- Holds a robot's wheel on its shaft by pressing the wheel hub inward.
- The hub has a round pocket, 16.2 mm across and 6 mm deep. Its floor is the datum. In the floor is a 10 mm bore with a 3 mm keyway reaching 6.4 mm from the axis.
- The shaft ends 1 mm below the floor and is tapped M4. It must not be touched.
- The screw is a countersunk M4 x 12 to ISO 10642, head 8.96 mm, tightened to 2.5 kN. It needs about 6 mm of thread in the shaft.
- Kerbs scrape along the wheel's face, so cap and screw stay inside the pocket.
- Wet and gritty; taken off with a hex key for wheel changes.
- Yearly need: 800.

A plain disc does this, turned from 6061 bar and parted off, with the back faced in a second chucking so that it sits flat.

It is 16 mm across, 0.1 mm free all round, so it drops in freely. Grit may wedge it there, but once the screw is out the wheel comes off with the cap in it, and a rod through the 10 mm bore pushes the cap out from behind. At 5 mm thick its front lies 1 mm below the wheel's face, out of a kerb's reach. The thickness also sets the thread: a 12 mm screw has 7 mm left below the cap, 1 mm crosses the gap and 6 mm is in the shaft.

The disc bridges the 10 mm bore and rests on the ring around it. Less the keyway and the edge chamfer that is about 98 mm², so 2.5 kN presses with some 25 MPa.

The 90° countersink takes the head flush and uses 2.2 mm of depth, leaving 2.8 mm of full metal under it. Both outer edges have 0.4 mm chamfers, and the anodised surface stands the wet.

The part in CadQuery (millimetres):

```python
"""Hub cap. Holds the wheel hub on its shaft; countersunk for ISO 10642 M4."""

import cadquery as cq

LEAD_IN = 0.4
CLEAR = {3: 3.4, 4: 4.5, 5: 5.5}
SINK = {3: 6.72, 4: 8.96}  # heads of ISO 10642
CAP_D = 16
CAP_T = 5

result = (
    cq.Workplane("XY")
    .circle(CAP_D / 2)
    .extrude(CAP_T)
    .edges("%CIRCLE")
    .chamfer(LEAD_IN)
    .faces(">Z")
    .workplane(origin=(0, 0, CAP_T))
    .cskHole(CLEAR[4], SINK[4], 90)
)
```
